- A lid over the battery bay of an outdoor robot. It also carries the swivelling guide of a water hose.
- Datum: middle of the lid's top, y toward the edge that opens, z up.
- It closes on an upright rim, 236 × 323 mm outside, whose top is at z -6. A 6 mm sponge seal between them is to be squeezed to 4 mm. The deck lies at z -18.
- Two hinges bear on the lid's rear face at y -171.5, with M3 screws at x ±69 and ±91, z -7.7. The screws turn into clinch nuts, which are pressed into 4.2 mm holes from inside the lid.
- One catch hangs under the front edge on two M4 studs at (±22, 172.5). A hand must find a grip there.
- The hose guide stands on four M5 studs at x ±58, y -14.5 and 41.5. It tilts the lid with up to 20 N m. A stiffening pan, 134 × 300 mm, is welded underneath.
- An alarm with a 20 mm thread sits at (0, -110.5), and a stay's M4 stud at (-100, 13.5).
- 300 a year; rain and spray.

At 300 a year a folded sheet does the job without a tool. I take 5052-H32, 2 mm thick: it folds tightly, and the stiffening pan can be welded to it before powder coating. The lid's underside then lies 4 mm above the rim, just what the seal needs.

The lid is 256 × 343 mm, which leaves 8 mm between its folded edge and the rim. That edge is 13 mm deep. It ends 5 mm above the deck and 7 mm below the rim's top, so spray has to climb to reach the seal. It also stiffens the lid and gives the hinges an upright face.

At the front the edge is interrupted, and a flat tab reaches out 13 mm. It is the finger grip and covers the catch. The gap in the edge is 88 mm wide; there spray can reach the seal without a climb, and only the squeezed sponge keeps it out.

Guide, catch and stay sit on flush studs, so the lid has no open screw holes there. The hinge holes start 1.6 mm from the bend and would be pulled oval by folding, so they are drilled afterwards.

The part in CadQuery (millimetres):

```python
"""Front hatch."""

import cadquery as cq

AHEAD = (0, 1, 0)
BACK = (0, -1, 0)
UP = (0, 0, 1)
CLEARANCE = {3: 3.4, 4: 4.5, 5: 5.5, 6: 6.6, 10: 11}
CLINCH = {3: (4.2, 6.3, 1.5), 4: (5.4, 7.9, 2), 6: (8.7, 11, 4)}  # hole, body, height
BOX_TOP = 196
PANEL_D = 20
HATCH_W, HATCH_T, HATCH_TOP, HATCH_RIM = 256, 2, 214, 13
HATCH_GAP_Y, HATCH_GAP = -120.5, 39
HATCHES = {"front": (1, 343), "rear": (-1, 157)}  # the way it reaches from the gap, length
FINGER_TAB = (84, 62, 13)
HINGE_X = 80
HINGE_OFF = 3.5
HINGE_Z = BOX_TOP + HINGE_OFF
HINGE_WING = (11, 6.8)
CATCH_STUDS = [(-22, 1), (22, 1)]
STAYS = {"front": (84, 160), "rear": (-266, -240)}  # eye on the hatch, ear of the deck
STAY_X = 100
DOME_Y, ANTENNA_AT = -40, (62, -174)
BOOM_Y = 84
PEDESTAL_STUDS = [(i * 58, j * 28) for i in (-1, 1) for j in (-1, 1)]


def flange(edge, outward, span, depth, t, ears=(0, 0)):
    """A flange folded down from an edge, between two places along it; ears widen it below the bend."""
    along = cq.Vector(*outward).cross(cq.Vector(*UP))
    plane = cq.Plane(origin=edge, xDir=outward, normal=along)
    folded = (
        cq.Workplane(plane)
        .workplane(offset=span[0])
        .moveTo(-2 * t - 1, 0)
        .lineTo(-2 * t, 0)
        .tangentArcPoint((0, -2 * t), relative=False)
        .lineTo(0, -depth)
        .lineTo(-t, -depth)
        .lineTo(-t, -2 * t)
        .tangentArcPoint((-2 * t, -t), relative=False)
        .lineTo(-2 * t - 1, -t)
        .close()
        .extrude(span[1] - span[0])
    )
    if any(ears):
        leg = [(-t, -2 * t), (0, -2 * t), (0, -depth), (-t, -depth)]
        folded = folded.union(
            cq.Workplane(plane)
            .workplane(offset=span[0] - ears[0])
            .polyline(leg)
            .close()
            .extrude(span[1] - span[0] + sum(ears))
        )
    return folded


def holes(points, d, depth):
    """Cutters for holes straight down from the top of the hatch."""
    return cq.Workplane("XY").pushPoints(points).circle(d / 2).extrude(-depth)


def hatch_y(which):
    way, length = HATCHES[which]
    return HATCH_GAP_Y + way * (HATCH_GAP + length) / 2


def hatch_studs(which):
    """On the hatch itself: two for the catch, one for the stay."""
    way, length = HATCHES[which]
    return [(x, length / 2 + y) for x, y in CATCH_STUDS] + [(-STAY_X, way * (STAYS[which][0] - hatch_y(which)))]


def hatch_hinge_holes():
    z = HINGE_Z + HINGE_WING[1] - HATCH_TOP
    return [(i * HINGE_X + j * HINGE_WING[0], z) for i in (-1, 1) for j in (-1, 1)]


which = "front"

length, t = HATCHES[which][1], HATCH_T
x, y, ear = HATCH_W / 2 - 2 * t, length / 2 - 2 * t, t - 0.3
root, tip, reach = FINGER_TAB[0] / 2, FINGER_TAB[1] / 2, length / 2 + FINGER_TAB[2]

hatch = cq.Workplane("XY").rect(2 * x, 2 * y).extrude(-t)
hatch = hatch.cut(
    cq.Workplane("XY")
    .pushPoints([(i * (root + t / 2), y - 0.5) for i in (-1, 1)])
    .rect(t, 1)
    .extrude(-t)
)
for i in (-1, 1):
    hatch = hatch.union(flange((i * HATCH_W / 2, 0, 0), (i, 0, 0), (-y, y), HATCH_RIM, t, (ear, ear)))
hatch = (
    hatch.union(flange((0, -length / 2, 0), BACK, (-x, x), HATCH_RIM, t, (ear, ear)))
    .union(flange((0, length / 2, 0), AHEAD, (-x, -root - t), HATCH_RIM, t, (ear, 0)))
    .union(flange((0, length / 2, 0), AHEAD, (root + t, x), HATCH_RIM, t, (0, ear)))
)

finger_tab = (
    cq.Workplane("XY")
    .polyline([(-root, y), (root, y), (root, length / 2), (tip, reach), (-tip, reach), (-root, length / 2)])
    .close()
    .extrude(-t)
    .edges("|Z")
    .edges(">Y")
    .fillet(3)
)
hatch = hatch.union(finger_tab)

hatch = hatch.cut(
    cq.Workplane("XZ", origin=(0, -length / 2, 0))
    .pushPoints(hatch_hinge_holes())
    .circle(CLINCH[3][0] / 2)
    .extrude(-t)
)
hatch = hatch.cut(holes(hatch_studs(which), 4, t))
if which == "front":
    hatch = hatch.cut(holes([(u, BOOM_Y + v - hatch_y(which)) for u, v in PEDESTAL_STUDS], 5, t))
    hatch = hatch.cut(holes([(0, DOME_Y - hatch_y(which))], PANEL_D + 0.3, t))
else:
    hatch = hatch.cut(holes([(-ANTENNA_AT[0], hatch_y(which) - ANTENNA_AT[1])], CLEARANCE[6], t))

result = hatch
```
